The dark face of a toy dog, through which two blue lamps must shine. Origin: midway between the lamps on the head's middle plane; y runs up the face and z forward along the line of sight.

- It continues the head's rounded skin, whose front reaches z = 29. Head walls are 1 mm.
- Its edge, seen from the side, passes (y, z) = (15.4, 17.3), (5.8, 9), (-2.3, 4.9), (-18, 10.4) and (-28.4, 14.8).
- Lamps: 5 mm, at x = ±11.5, tips at z = 16.6.
- Two 4.6 mm screw posts cross the head at (21.3, 7.1) and (-31.5, 5.5). They are free from the middle plane to 6 mm on the dog's right until the left head shell closes.
- A child may pull the face forward with 90 N. It gets knocked and must not splinter.
- Quantity: 200,000 a year.

Smoked polycarbonate hides the inside, passes the lamps' light and does not splinter when dropped. The skin is 1.05 mm thick and is injection moulded in a polished tool.

Screws or glue would show on a glossy face, so the fastening is behind it. Two fins near the middle plane, brow and chin, end in eyes of 8.6 mm with 4.8 mm bores. The visor slides sideways onto the head's posts, and the second head shell shuts the fins in.

If the eyes share the pull equally, each carries it through two strips of 1.9 x 1.0 mm: 45/3.8 = 12 MPa on average, against about 60 for the material. The brow's fin runs aslant to the skin, so the pull bends it too. A neck 4.6 mm wide and 1.16 mm thick, 8.6 mm below the post's axis, would be too weak: 45 x 8.6 = 387 N mm on 1.16 x 4.6²/6 = 4.1 mm³ makes 94 MPa; side thrust from the posts relieves it only once their play is taken up, and can't be counted on. So the fin's root runs on toward the lamps, and its neck is 8 mm wide. The lever grows to 9.4 mm, but 45 x 9.4 = 423 N mm on 1.16 x 8²/6 = 12.4 mm³ makes only 34 MPa, to which the pull along the fin adds about 3. The bores lie across the mould's opening, so each needs a slide.

The fins hold only the middle. Four small tabs at the cheeks reach behind the shells' edges and keep the sides from lifting.

The part in CadQuery (millimetres):

```python
"""Visor, drawn from the brief's origin.

HEAD, HEAD_CENTRE, VISOR_EDGE and HEAD_SCREWS are (y, z) in the whole dog's frame, y to its rear and z up; FACE is the brief's frame in it.
"""

import math
import cadquery as cq

WALL = 1.0
DRAFT = 0.6
SLACK = 0.2
FAR = 45  # beyond any skin
BOSS = 4.6
HEAD = [(-13, 88, 2.2), (-26, 82.5, 2.2), (-39, 79.3, 2.3), (-51, 80, 2.4), (-60, 86.5, 2.5), (-64, 98.5, 2.6), (-61.5, 110, 2.6),
        (-54, 118.5, 2.5), (-45.5, 123.3, 2.6), (-39.5, 129, 2.6), (-33, 136, 2.6), (-24, 140, 2.6), (-14, 141, 2.6), (-3, 138.5, 2.6),
        (6.5, 130.5, 2.5), (11.3, 116.5, 2.4), (8.5, 103.5, 2.3), (-1, 94, 2.2)]
HEAD_CENTRE, HEAD_HALF, HEAD_CHEEK = (-19, 113), 28, 2.25
VISOR_EDGE = [(-35.5, 143), (-34.3, 134), (-31.9, 121.5), (-32.4, 112.5), (-37.2, 106.3), (-45, 101.6), (-54, 94.8), (-61.2, 88.2), (-68, 81)]
VISOR_WALL = 1.05
VISOR_FINS, FIN_X, FIN_EYE = [((1.5, 17), (14.3, 17.3)), ((-35.8, 15), (-27.2, 15))], -1.3, 8.6  # roots of the brow's and the chin's fin; a pull bends the brow's, so its neck is 8 wide
VISOR_TABS = [(25.7, -8, 3.2), (22.3, -20, 9.3)]  # outer face, place and tip
HEAD_SCREWS = [(-22.5, 134), (-47.5, 87.5), (2, 128.5)]
FACE = cq.Plane((0, -27, 112), (1, 0, 0), (0, -math.cos(math.radians(30)), math.sin(math.radians(30))))  # z is the line of sight


def tan(degrees):
    return math.tan(math.radians(degrees))


def polar(at, length, degrees):
    return at[0] + length * math.cos(math.radians(degrees)), at[1] + length * math.sin(math.radians(degrees))


def bearing(a, b):
    return math.degrees(math.atan2(b[1] - a[1], b[0] - a[0]))


def lofted(rings, depth, axis):
    """A smooth solid through rings of points, or the one that lies depth under its surface."""
    last, count, wires, steps = len(rings) - 1, len(rings[0]), [], [0.0]
    for k in range(count):
        steps.append(steps[-1] + (rings[last // 2][(k + 1) % count] - rings[last // 2][k]).Length)
    for i, ring in enumerate(rings):
        along = [(rings[min(i + 1, last)][k] - p).normalized() if i < last else cq.Vector() for k, p in enumerate(ring)]
        along = [a + (p - rings[i - 1][k]).normalized() if i else a for (k, p), a in zip(enumerate(ring), along)]
        around = [(ring[(k + 1) % count] - p).normalized() + (p - ring[k - 1]).normalized() for k, p in enumerate(ring)]
        points = [p - t.cross(a).normalized() * depth for p, t, a in zip(ring, around, along)]
        if i in (0, last):
            level = sum(p.dot(axis) for p in points) / count
            points = [p + axis * (level - p.dot(axis)) for p in points]
        wires.append(cq.Wire.assembleEdges([cq.Edge.makeSpline(points, periodic=True, parameters=steps)]))
    return cq.Solid.makeLoft(wires)


def pebble(outline, centre, half, depth, cheek=2):
    """A rounded body with that side outline, half wide to each side at its centre."""
    rings = []
    middle = cq.Vector(*centre)
    for k in range(-7, 8):
        out = math.sin(math.radians(12.5 * k))
        flat = [middle + (cq.Vector(y, z) - middle) * (1 - abs(out) ** n) ** (1 / cheek) for y, z, n in outline]
        rings.append([cq.Vector(half * out, p.x, p.y) for p in reversed(flat)])
    return lofted(rings, depth, cq.Vector(1, 0, 0))


def head(depth=0):
    """The head's skin, or what lies depth under it, in the frame of the face."""
    return cq.Workplane(obj=FACE.toLocalCoords(pebble(HEAD, HEAD_CENTRE, HEAD_HALF, depth, HEAD_CHEEK)))


def wedge(at, long, wide, length):
    """long by wide at its foot, and larger by the draft upwards."""
    x, y, z = at
    grown = 2 * length * tan(DRAFT)
    top = cq.Plane((x, y, z + length), (1, 0, 0), (0, 0, -1))
    return cq.Workplane(top).rect(long + grown, wide + grown).extrude(length, taper=DRAFT)


def visor_prism(side, lean=DRAFT + 0.2):
    """All that lies before the visor's edge on one side; it leans forward a little, for the head shell's draft."""
    outline = (
        cq.Workplane("YZ")
        .spline(VISOR_EDGE)
        .polyline([(-96, 51), (-130, 150), (-39, 180)], includeCurrent=True)
        .close()
        .val()
    )
    way = (cq.Vector(side, 0, 0) + FACE.zDir * tan(lean)) * FAR
    return cq.Solid.extrudeLinear(cq.Face.makeFromWires(outline), way)


def fin_side():
    """All that lies to the right of the fins' drafted left face, in the frame of the face."""
    return wedge((FIN_X + WALL - FAR, 0, 0), 2 * FAR, 3 * FAR, FAR)


def visor_fixings():
    """Two fins whose eyes lie round the head's screw posts, and tabs behind the shells' edges."""
    fixings = cq.Workplane()
    for screw, (low, high) in zip(HEAD_SCREWS, VISOR_FINS):
        eye = FACE.toLocalCoords(cq.Vector(0, *screw)).toTuple()[1:]
        flanks = [polar(eye, FIN_EYE / 2 - 0.05, bearing(eye, at) + turn) for at, turn in ((low, 90), (high, -90))]
        fin = (
            cq.Workplane("YZ", origin=(FIN_X, 0, 0))
            .polyline([*flanks, high, (high[0], FAR), (low[0], FAR), low])
            .close()
            .extrude(2 * WALL)
            .moveTo(*eye)
            .circle(FIN_EYE / 2)
            .extrude(2 * WALL)
            .moveTo(*eye)
            .circle((BOSS + SLACK) / 2)
            .cutBlind(2 * WALL)
        )
        fixings = fixings.union(fin.intersect(fin_side()))
    for x, y, tip in VISOR_TABS:
        for side in (1, -1):
            fixings = fixings.union(wedge((side * (x - 1), y, tip), 2, WALL, 15))
    return fixings.intersect(head(VISOR_WALL / 2))


def visor_front():
    front = cq.Workplane(obj=visor_prism(1)).union(cq.Workplane(obj=visor_prism(-1)))
    return cq.Workplane(obj=FACE.toLocalCoords(front.val()))


result = (
    visor_front()
    .intersect(head())
    .cut(head(VISOR_WALL))
    .union(visor_fixings())
)
```
